A vacuum lifter for glass hangs from a crane hook by a 25 mm pin, which two of these side pieces carry 52 mm apart. Measured from the mast's axis and the top of the bolted foot that they stand on, the pin sits 300 mm up, at 142 mm forward for a loaded lifter or 84 mm for an empty one. The foot reaches 85 mm to front and back. The glass passes 218 mm forward of the axis, and the hook block turns 353 mm above the foot. Lifter and pane pull with 3.8 kN in all, indoors; 60 pieces a year are needed.

The pin hangs well forward of the foot, so each piece is a bracket in bending as well as a hanger. I cut it from 10 mm S355 plate by laser, holes included, and weld it to the foot.

Its base is 128 mm wide. Half the load, 1.9 kN at 136 mm from the base's middle, gives about 11 MPa there. Where the plate turns forward it is still about 96 mm wide, with a 50 mm radius in the inner corner to keep the stress from peaking.

The front edge stops at 186 mm, which leaves 32 mm to the glass, and the top at 340 mm clears the hook block by 13 mm. Both holes are 25.5 mm, so the pin slides in by hand after coating. At least 27 mm of plate remains round them, and the pin presses with only 8 MPa. The outer corners are rounded, since people work beside them.

The model, in OpenSCAD:

```openscad
// Head cheek, lying flat: X runs forward from the mast's axis, Y up from the top of the foot.
//
// HOOK_Z, MAST_TOP and the heights in CHEEK count from a level 700 mm below the top of the foot.

$fn = 96;

HOOK_Y = 142;
HOOK_Z = 1000;
EMPTY_HOOK_Y = 84;  // the empty lifter hangs 2 degrees from plumb on this hole, the fully loaded one on the other
HOOK_HOLE_D = 25.5;
PLATE = 10;
FLANGE_T = 12;
MAST_TOP = 678;
HEAD_Z = MAST_TOP + FLANGE_T + PLATE;
CHEEK = [[-58, HEAD_Z], [70, HEAD_Z], [108, 928, 50], [186, 962, 45], [186, 1040, 38], [44, 1040, 45]];

function xy(c) = [c[0], c[1]];
function unit(v) = v / norm(v);

// Points of the arc that rounds corner c between its neighbours a and b
function arc(a, c, b, radius) =
    let (
        u = unit(a - c),
        v = unit(b - c),
        half = acos(u * v) / 2,
        centre = c + unit(u + v) * radius / sin(half),
        start = c + u * radius / tan(half) - centre,
        from = atan2(start[1], start[0]),
        sweep = sign(cross(v, u)) * (180 - 2 * half),
        steps = ceil($fn * abs(sweep) / 360)
    )
    [for (i = [0:steps]) centre + radius * [cos(from + sweep * i / steps), sin(from + sweep * i / steps)]];

// A polygon through corners [x, y], or [x, y, radius] where one is rounded.
module outline(corners) {
    n = len(corners);
    polygon([
        for (i = [0:n - 1])
            let (c = corners[i])
            each len(c) == 3
                ? arc(xy(corners[(i + n - 1) % n]), xy(c), xy(corners[(i + 1) % n]), c[2])
                : [c]
    ]);
}

linear_extrude(PLATE)
    translate([0, -HEAD_Z])
        difference() {
            outline(CHEEK);
            for (y = [EMPTY_HOOK_Y, HOOK_Y])
                translate([y, HOOK_Z])
                    circle(d = HOOK_HOLE_D);
        }
```
